Until a servo motor is installed, its ground shaft end needs protection from knocks and rust, by something that stays on in transit and pulls off by hand. The shaft is 14 mm across and stands 30 mm out from its shoulder; a 5 mm wide key lies from 5 to 25 mm ahead of that shoulder, with its top 9 mm from the axis. Packing leaves 45 mm ahead of the shoulder, and 10,000 are needed a year.

It has to grip without a fastener and take knocks, so it is a soft TPE cap, moulded in one shot.

The bore clears the shaft by 0.4 mm a side at the mouth and by less than 0.1 further in. Only a short band near the shaft's tip, 13.6 mm across, is stretched over the 14 mm shaft. That is meant to hold it in transit, and the short band lets go to a firm pull. An unbroken band, though, also seals the hollow ahead of the shaft: the last 2.3 mm of the push squeeze the air in there to about 1.4 bar, which pushes the cap back with some 5 N, about as much as a soft band 2.4 mm long can hold. So a groove 1 mm wide and 0.8 mm deep runs across the band, from the room for the key to 1 mm beyond the shaft's end, and lets that air out. It leaves 1 mm of wall. A ridge on one side covers the key without touching it, so the key can ship in place.

The cap is 34 mm long and closed, with a hollow of about 5 mm ahead of the shaft's end that takes a blow before the steel does. The wall is 1.4 mm at the tip and over the key. Outside and bore taper by 0.7° so that it leaves the mould, and the soft band strips off the core.

Against rust the cap alone is not enough: its mouth is open all round and ends 2.5 mm short of the shoulder, so damp air reaches the ground steel. So the whole shaft end, with its key, gets a thin rust-preventive film before the cap goes on, of a kind that dries and that the TPE withstands. Whoever installs the motor wipes the film off with a cloth damped with solvent, and lets none run into the motor's shaft seal.

CAD program (CadQuery, mm):

```python
"""Shaft cap. z = 0 is its mouth, 2.5 mm ahead of the shaft's shoulder, and its tip points to -z; the ridge on +x covers the key, and a band near the tip is stretched over the shaft."""

import math
import cadquery as cq

END_D = 14.005  # k6
END_L = 30
KEY, KEY_L = 5, 20
KEYWAY_DEPTH = 3
KEY_Z = -END_L / 2
CAP_D, CAP_TIP, CAP_EDGE = 17.5, 36.5, 4.5
CAP_L, CAP_WALL, CAP_GRIP = 34, 1.4, 13.6
VENT_W, VENT_DEPTH = 1, 0.8  # a groove across the band lets out the air ahead of the shaft
LEAD_IN = 0.5


def lean(length, degrees):
    return length * math.tan(math.radians(degrees))


def profile(corners):
    """A closed outline through (x, y) or (x, y, radius) corners."""
    points = [corner[:2] for corner in corners]
    outline = cq.Sketch().polygon(points + points[:1])
    for x, y, *radius in corners:
        if radius:
            outline = outline.vertices(cq.selectors.NearestToPointSelector((x, y, 0))).fillet(radius[0]).reset()
    return outline


def round_piece(*corners):
    """A round piece, from half its section through (radius, z) corners."""
    return cq.Workplane("XZ").placeSketch(profile(corners)).revolve(360, (0, 0, 0), (0, 1, 0))


r, bore, grip, slope = CAP_D / 2, END_D / 2 + 0.4, CAP_GRIP / 2, 0.7
shaft_end, key_end = CAP_TIP - CAP_L - END_L, CAP_TIP - CAP_L + KEY_Z - KEY_L / 2
key_top = END_D / 2 - KEYWAY_DEPTH + KEY + 0.4


def key_block(top, width, corner, depth):
    """A drafted block with rounded corners, from z = 0 down, with its outer side at x = top."""
    inset = lean(depth, slope)
    mouth = cq.Sketch().rect(key_top, width).vertices().fillet(corner)
    end = cq.Sketch().rect(key_top - 2 * inset, width - 2 * inset).vertices().fillet(corner - inset)
    return (
        cq.Workplane("XY", origin=(top - key_top / 2, 0, 0))
        .placeSketch(mouth, end.moved(cq.Location((0, 0, -depth))))
        .loft()
    )


def at_ridge_foot(edge):
    on_skirt = all(
        abs(math.hypot(p.x, p.y) - lean(p.z, slope) - r - 0.2) < 0.01 and p.x > r / 2
        for p in edge.positions([0, 0.5, 1])
    )
    return on_skirt and CAP_EDGE - CAP_L + 0.1 < edge.Center().z < -1


ridge = (
    key_block(key_top + CAP_WALL, KEY + 0.8 + 2 * CAP_WALL, 2, 1 + 2 * CAP_WALL - key_end)
    .faces("<Z")
    .edges()
    .fillet(1.5)
)
skirt = round_piece((0, 0), (r + 0.2, 0), (r + 0.2 - lean(CAP_L, slope), -CAP_L, CAP_EDGE), (0, -CAP_L))
cap = ridge.union(skirt).edges().filter(at_ridge_foot).fillet(1.5)

cap = cap.cut(
    round_piece(
        (0, 0),
        (bore + LEAD_IN, 0),
        (bore, -LEAD_IN),
        (bore - lean(-shaft_end, slope), shaft_end + 3.6),
        (grip, shaft_end + 2.9),
        (grip, shaft_end + LEAD_IN),
        (grip - lean(CAP_L + shaft_end, 2), CAP_WALL - CAP_L, CAP_EDGE - CAP_WALL),
        (0, CAP_WALL - CAP_L),
    )
)
cap = cap.cut(key_block(key_top, KEY + 0.8, 0.6, 1 + CAP_WALL - key_end))

# the vent, from 1 beyond the shaft's end to the room for the key
vent = cq.Workplane("XY", origin=(VENT_DEPTH + grip / 2, 0, shaft_end - 1)).box(
    grip, VENT_W, key_end - shaft_end, centered=(True, True, False)
)

result = cap.cut(vent)
```
